- Covers the cooling fan in a treadmill's console and keeps fingers out of it.
- Datum: the grille's centre on the console's sloping face; depths run down from that face.
- It drops into a recess 318 mm wide and 10 mm deep. At 4 mm depth the recess reaches 48 mm below centre and 49 above.
- The recess floor is 3 mm thick. It has an 84 x 85 mm opening round the fan, and holes for 2.9 x 9.5 mm screws from behind at 125 mm left and right, 30 mm below centre.
- Fan: 80 mm square, 25 thick, holes on a 71.5 mm square, centred 4 mm below the datum, front at 12 mm depth. The grille carries it.
- Indoor use, sweat, wiping. 30,000 a year.

I want grille and fan to go in as one unit, so everything the fan needs is on the grille's back. Four bosses reach down to 12 mm for its screws. Four shorter ones stand on the recess floor: two take the screws from behind, two are props. The screws reach 9.5 - 3 = 6.5 mm in, but the backing plate begins 6 mm above the recess floor. So the two screwed holes run on into the plate, to 6.95 mm, and leave 1 mm of it in front.

It is an ABS moulding of 316 x 94 mm that opens straight, without slides. A 2 mm backing plate with an 80 mm hole carries 17 louvres, 2.6 mm wide and 2 mm thick (8 mm over the hole), over the whole width. So the face looks the same where there is no fan behind it. The gaps are 2.9 mm, too narrow for a finger, and leave about half of the hole open to the air.

The weak spot is the longest louvre, which crosses nearly 80 mm unsupported. It needs a push test. If it were 2 mm thick there too, it would be springy and fail: a hard thumb push of 50 N lands on two louvres, and 25 N on a louvre with both ends built in makes 25 x 80 / 8 = 250 N mm, or 144 MPa in a section of 2.6 x 2 mm. ABS yields at about 40. So the louvres are 8 mm deep where they cross the hole, and narrow to 2.4 mm at the back to leave the mould. Then even loose ends, with 25 x 80 / 4 = 500 N mm, give only 19 MPa, and 4 mm stay free in front of the fan.

The model, in CadQuery:

```python
"""Grille."""

import cadquery as cq

PILOT_29 = 2.3
PILOT_35 = 2.7
SIDES = (1, -1)
GRILLE, GRILLE_S, GRILLE_DEEP, LOUVRES, GRILLE_SCREWS = (316, 94), 170, 10, 17, ((-125, -30), (125, -30))
FAN = 80
FAN_HOLES = 71.5
FAN_S = 166
LOUVRE_DEEP = 8                               # over the hole, where a thumb would break a thin louvre


def turned(corners):
    """A half section (radius, z), revolved about z."""
    return cq.Workplane("XZ").polyline(corners).close().revolve(360, (0, 0), (0, 1))


def boss(d, length, hole, deep):
    """A drafted screw boss that stands on its free end."""
    return turned([(hole / 2, 0), (d / 2, 0), (d / 2 + length / 60, length), (0, length), (0, deep), (hole / 2, deep)])


FAN_SCREWS = [(s * FAN_HOLES / 2, FAN_S - GRILLE_S + t * FAN_HOLES / 2) for s in SIDES for t in SIDES]

(width, length), pitch = GRILLE, GRILLE[1] / LOUVRES
plate = (
    cq.Workplane("XY", origin=(0, 0, -4))
    .rect(width, length)
    .moveTo(0, FAN_S - GRILLE_S)
    .circle(FAN / 2)
    .extrude(2)
)
louvres = (
    cq.Workplane("XY", origin=(0, 0, -2))
    .rarray(1, pitch, 1, LOUVRES)
    .rect(width, 2.6)
    .extrude(2)
)
part = plate.union(louvres)

# Where a louvre crosses the hole, a drafted rib deepens it and laps 2 mm onto the plate at each end
for k in range(LOUVRES):
    y = (k - (LOUVRES - 1) / 2) * pitch
    off = abs(y + GRILLE_S - FAN_S) - 1.3
    if off < FAN / 2:
        half = (FAN ** 2 / 4 - off ** 2) ** 0.5 + 2
        section = [(y - 1.3, -2), (y + 1.3, -2), (y + 1.2, -LOUVRE_DEEP), (y - 1.2, -LOUVRE_DEEP)]
        part = part.union(cq.Workplane("YZ").polyline(section).close().extrude(half, both=True))

grille_boss = boss(7, GRILLE_DEEP - 3, PILOT_29, 6.95)
for x, s in GRILLE_SCREWS:
    for y in (s, -s):
        part = part.union(grille_boss.translate((x, y, -GRILLE_DEEP)))
    # the screwed hole runs on into the plate
    part = part.cut(cq.Workplane("XY", origin=(x, s, -GRILLE_DEEP)).circle(PILOT_29 / 2).extrude(6.95))

fan_boss = boss(7, 9, PILOT_35, 8)
for x, y in FAN_SCREWS:
    part = part.union(fan_boss.translate((x, y, -12)))

result = part
```
